This part joins an HO car to its working knuckle and passes on a 2 N train pull; 40,000 are needed a year. It swings at least 13° each way on a 3.2 mm post, the datum, in a box with 1.6 mm of height and a mouth 6.4 mm wide, 6.4 mm ahead, and on entering from below it must spread two centring fingers whose tips are 2.05 mm apart. The knuckle turns 22° on a 0.8 mm pin 9.5 mm ahead of the post and 0.15 mm left, with a tail 1.3 mm thick and 1.1 mm in radius; a 1.0 mm coil, 2.5 mm long, pushes it shut from 8.1 mm ahead and 2.3 mm right, and a facing coupler of the same kind needs a surface on the left to turn its nose inward.

Acetal slides dry on the post and is tough in thin sections. The eye is 4.8 mm outside and 3.4 mm inside; at 2 N its 0.7 mm wall sees 0.318 × 2 × 2.05 / 0.114 = 11 MPa.

The shank is 2.4 × 1.4 mm. Bevels leave a 1.4 mm flat on top, which enters between the fingers and wedges them apart. The neck widens to 2.8 mm and stops on the box mouth at 15.3°.

In the head, a 1.5 mm slot gives the tail 0.2 mm of play, between cheeks of 1.2 and 1.0 mm. Their 0.78 mm hole grips the pin. A horn stops the knuckle when shut and a shoulder when open, and a small peg holds the coil. On the left, a guard arm reaches forward to turn the other nose.

The slot opens to the front, so one slide forms it along with the peg.

The part in FreeCAD (millimetres):

```python
"""Coupler shank."""

from math import cos, radians, sin, tan

import FreeCAD as App
import Part
from FreeCAD import Vector

PLAY = 0.2  # moulded running fits
BOX_POST_D = 3.2
SHANK_W, SHANK_T, EYE_D, NECK_W, NECK_Y = 2.4, 1.4, 4.8, 2.8, 6.6  # the neck stops on the box mouth
LEAD_W, LEAD_H = 0.5, 0.6  # bevels of the shank, which spread the centring fingers as it goes in
HEAD_X, HEAD_TOP, HEAD_BOTTOM, HEAD_BACK, HEAD_FACE = 2.4, 1.95, -1.75, 7.3, 10.6
GUARD_BACK, GUARD_Y, GUARD_ROOT_X, GUARD_R = 8.8, 11.8, -1.4, 0.12  # the guard arm reaches round the other car's nose
NOSE_Y = 14
PIVOT = (-0.15, 9.5)
PIN_D = 0.8
PIN_HEAD_H = 0.3
PIN_PRESS = 0.02
TAIL_T = 1.3
CHEEK_R = 1.35
THROAT_R = 1.65
HORN_Y = 11.6
SLOT_X, SLOT_Y, SLOT_H = -1.45, 8.1, TAIL_T + PLAY
HEEL_ANGLE = 30
KNUCKLE_SWING = 22
COIL_X = 2.3
COIL_D = 1
PAD_D, PAD_L = 1.1, 0.5


def mirrored(half):
    """A closed outline from its half at positive first coordinates."""
    return half + [(-u, v) for u, v in reversed(half) if u]


def round_pivot(radius, angle):
    return PIVOT[0] + radius * cos(radians(angle)), PIVOT[1] + radius * sin(radians(angle))


def prism(points, direction):
    """The closed outline through the points, extruded."""
    return Part.Face(Part.makePolygon(points + points[:1])).extrude(direction)


def upright_edges(shape, x, y):
    return [
        edge for edge in shape.Edges
        if all(abs(v.X - x) < 1e-5 and abs(v.Y - y) < 1e-5 for v in edge.Vertexes)
    ]


def spring_seat():
    """A pad with the peg that enters the knuckle spring, pointing to +y."""
    pad = Part.makeCylinder(PAD_D / 2, PAD_L, Vector(0, -PAD_L, 0), Vector(0, 1, 0))
    peg = Part.makeCylinder(COIL_D / 2 - 0.15, 0.45, Vector(0, 0, 0), Vector(0, 1, 0))
    return pad.fuse(peg)


seat, shoulder, horn = spring_seat(), HEEL_ANGLE - KNUCKLE_SWING, round_pivot(THROAT_R, HEEL_ANGLE)[0]

# head and guard arm; the knuckle stops on the horn when shut, on the shoulder when open
outline = [Vector(x, y, HEAD_BOTTOM) for x, y in [
    round_pivot(CHEEK_R, shoulder),
    round_pivot(HEAD_X - PIVOT[0], shoulder),
    (HEAD_X, SLOT_Y - 0.3),
    (NECK_W / 2, HEAD_BACK),
    (-NECK_W / 2, HEAD_BACK),
    (-HEAD_X, GUARD_BACK),
    (-HEAD_X, GUARD_Y),
    (GUARD_ROOT_X, HEAD_FACE),
    (0.3, HEAD_FACE),
    (0.8, HORN_Y),
    (horn, HORN_Y),
    (horn, HORN_Y - 0.4),
    round_pivot(CHEEK_R, HEEL_ANGLE),
]]
cheek = Part.Arc(
    outline[-1],
    Vector(*round_pivot(CHEEK_R, (HEEL_ANGLE + shoulder) / 2), HEAD_BOTTOM),
    outline[0],
).toShape()
shank = Part.Face(Part.Wire(Part.makePolygon(outline).Edges + [cheek])).extrude(
    Vector(0, 0, HEAD_TOP - HEAD_BOTTOM)
)
shank = shank.makeFillet(GUARD_R, upright_edges(shank, -HEAD_X, GUARD_Y))
shank = shank.makeFillet(0.8, upright_edges(shank, GUARD_ROOT_X, HEAD_FACE))

# the guard arm narrows toward its edge
shank = shank.common(prism(
    [Vector(x, 0, z) for x, z in [
        (HEAD_X, HEAD_BOTTOM),
        (HEAD_X, HEAD_TOP),
        (-1.1, HEAD_TOP),
        (-HEAD_X, HEAD_TOP - 0.8),
        (-HEAD_X, HEAD_BOTTOM + 0.55),
        (-1.1, HEAD_BOTTOM),
    ]],
    Vector(0, NOSE_Y, 0),
))

# lock cover behind the pin
shank = shank.fuse(
    Part.makeBox(1.8, 1.2, PIN_HEAD_H, Vector(PIVOT[0] - 1.8 / 2, SLOT_Y - 1.2 / 2, HEAD_TOP))
)

# lugs on the knuckle's side
shank = shank.fuse(
    Part.makeCylinder(0.25, 0.2, Vector(HEAD_X - 0.3, PIVOT[1] - 0.3, HEAD_TOP))
).fuse(
    Part.makeCylinder(0.4, SLOT_H + 1.4, Vector(HEAD_X - 0.2, PIVOT[1] - 0.3, -(SLOT_H + 1.4) / 2))
)

shank = shank.cut(
    Part.makeBox(2 * HEAD_X, HEAD_FACE, SLOT_H, Vector(SLOT_X, SLOT_Y, -SLOT_H / 2))
)

# eye and neck
shank = shank.fuse(
    Part.makeCylinder(EYE_D / 2, SHANK_T, Vector(0, 0, -SHANK_T / 2))
).fuse(prism(
    [Vector(x, y, -SHANK_T / 2) for x, y in mirrored([
        (SHANK_W / 2, NECK_Y - 0.2),
        (NECK_W / 2, NECK_Y),
        (NECK_W / 2, HEAD_BACK),
    ])],
    Vector(0, 0, SHANK_T),
))

# bevelled shank
shank = shank.fuse(prism(
    [Vector(x, 0, z) for x, z in mirrored([
        (SHANK_W / 2, -SHANK_T / 2),
        (SHANK_W / 2, SHANK_T / 2 - LEAD_H),
        (SHANK_W / 2 - LEAD_W, SHANK_T / 2),
    ])],
    Vector(0, NECK_Y - 0.2, 0),
))

shank = shank.cut(
    Part.makeCylinder((BOX_POST_D + PLAY) / 2, 2 * SHANK_T, Vector(0, 0, -SHANK_T))
)
shank = shank.fuse(seat.translated(Vector(COIL_X, SLOT_Y, 0)))

pin_top, down = Vector(*PIVOT, HEAD_TOP), Vector(0, 0, -1)
sink_r = (PIN_D + 0.16) / 2
shank = shank.cut(
    Part.makeCylinder((PIN_D - PIN_PRESS) / 2, 2 * (HEAD_TOP - HEAD_BOTTOM), pin_top, down)
).cut(
    Part.makeCone(sink_r, 0, sink_r / tan(radians(60 / 2)), pin_top, down)
)

result = shank.removeSplitter()
Part.show(result)
```
